Each wheel of a toy robot has its own small motor, standing on the outside of a gear case. This part holds the motor there and covers it.

Datum: motor axis on the case's face; z points away from the case.
- Motor: 20 mm round with flats 15 mm apart (y = ±7.5), 25 mm long. Its rear bearing is a 10 mm boss, 2 mm high.
- Lead socket on the -x side: 4.5 mm wide, from z = 18.5 to 24.5, reaching x = -16. It must stay accessible.
- The case offers 1.7 mm screw holes at y = ±11.8.
- Length limit: z = 33, the robot's centre plane; the opposite motor and its cover come from the other side. The lifting arm passes close by, so keep the skin near the motor.
- Load: motor torque up to 4 mN m, and tugs on the lead.
- Four a robot, 120,000 a year.

A cup that follows the motor's own section does the whole job: its flats stop the can turning, and its floor at z = 25 holds it against the case. The wall is about 1.35 mm, with 0.35 mm of room at the mouth narrowing to 0.1 mm at the floor. The can slides in easily and ends up snug.

The socket would block a closed cup, so a slit runs from the mouth. It starts 7.4 mm wide and narrows to 4.8 mm where the 4.5 mm socket comes to rest.

The rear bearing passes through a 10.2 mm hole in the 1.3 mm floor, which keeps the total at 26.3 mm. Two ears, 1.6 mm thick, sit beside the flats, where the motor is narrowest.

All of it draws along one axis, so the ABS mould needs no slides, which matters at 120,000 a year.

The model, in build123d:

```python
"""Motor cap. A cup over a wheel's motor, whose rear bearing shows through its end.
Here z points into the case, opposite to the datum's: the mouth is at z = 0 and the cup runs toward -z."""

import math
from build123d import *

DRAFT = 1.0
LEAST_DRAFT = 0.6
PLAY = 0.1
SMALL_CLEAR = 2.4
MOTOR_R = 10
MOTOR_FLAT = 7.5
MOTOR_L = 25
BEARING_D = 10
CAP_EAR, CAP_EAR_T, CAP_SLIT = 11.8, 1.6, [(-15, -3.7), (-7.5, -3.7), (-7.5, 3.7), (-15, 3.7)]


def outline(corners):
    """A face through corners (x, y) or (x, y, radius)."""
    if sum(a[0] * b[1] - a[1] * b[0] for a, b in zip(corners, [*corners[1:], corners[0]])) < 0:
        corners = corners[::-1]
    points, turns = [Vector(c[0], c[1]) for c in corners], []
    for k, (p, corner) in enumerate(zip(points, corners)):
        r = corner[2] if len(corner) > 2 else 0
        a, b = (points[k - 1] - p).normalized(), (points[(k + 1) % len(points)] - p).normalized()
        half = math.acos(max(-1, min(1, a.dot(b)))) / 2
        turns.append((p + a * (r / math.tan(half)), p + (a + b).normalized() * (r / math.sin(half) - r), p + b * (r / math.tan(half))) if r else (p,))
    edges = [Edge.make_three_point_arc(*t) for t in turns if len(t) == 3]
    edges += [Edge.make_line(s[-1], t[0]) for s, t in zip(turns, turns[1:] + turns[:1]) if (s[-1] - t[0]).length > 1e-5]
    face = Face(Wire(edges))
    return face if face.normal_at().Z > 0 else -face


def oblong(x0, x1, y0, y1, r=0):
    return [(x0, y0, r), (x1, y0, r), (x1, y1, r), (x0, y1, r)]


def prism(corners, z0, z1, mode=Mode.ADD, taper=DRAFT, on=Plane.XY):
    """Extrudes an outline from z0, narrowing toward z1."""
    face = on * Pos(Z=z0) * (corners if isinstance(corners, Face) else outline(corners))
    return extrude(face if z1 > z0 else -face, abs(z1 - z0), taper=taper, mode=mode)


def cut(corners, z0, z1, taper=0, on=Plane.XY):
    return prism(corners, z0, z1, Mode.SUBTRACT, taper, on)


def bosses(spots, d, z0, z1, mode=Mode.ADD, taper=DRAFT, on=Plane.XY):
    """Round bosses, d across at z0 and narrowing toward z1."""
    high, foot = abs(z1 - z0), (Align.CENTER, Align.CENTER, Align.MIN)
    with Locations(*(on.location * Location((*p, z0), (0 if z1 > z0 else 180, 0, 0)) for p in spots)):
        if taper:
            return Cone(d / 2, d / 2 - high * math.tan(math.radians(taper)), high, align=foot, mode=mode)
        return Cylinder(d / 2, high, align=foot, mode=mode)


def holes(spots, d, z0, z1, taper=0, on=Plane.XY):
    return bosses(spots, d, z0, z1, Mode.SUBTRACT, taper, on)


def can_outline(grow=0):
    """The section of a 130-size motor."""
    r, flat = MOTOR_R + grow, MOTOR_FLAT + grow
    x = math.sqrt(r * r - flat * flat)
    return Face(Wire([Edge.make_three_point_arc((x, -flat), (r, 0), (x, flat)), Edge.make_line((x, flat), (-x, flat)),
                      Edge.make_three_point_arc((-x, flat), (-r, 0), (-x, -flat)), Edge.make_line((-x, -flat), (x, -flat))]))


MIDDLE = [(0, 0)]


def motor_cap(length):
    """Slit for the motor's socket, and screwed to the gear case by two ears."""
    prism(can_outline(1.7), 0, -length, taper=LEAST_DRAFT)
    prism(oblong(-3, 3, -CAP_EAR - 3, CAP_EAR + 3, 2.9), 0, -CAP_EAR_T, taper=0)
    cut(can_outline(0.35), 0, -MOTOR_L, taper=LEAST_DRAFT)
    cut(CAP_SLIT, 0, -MOTOR_L, taper=3)
    holes([(0, -CAP_EAR), (0, CAP_EAR)], SMALL_CLEAR, 0, -CAP_EAR_T)


with BuildPart() as part:
    motor_cap(MOTOR_L + 1.3)
    holes(MIDDLE, BEARING_D + 2 * PLAY, -MOTOR_L, -MOTOR_L - 2)

result = part.part
```
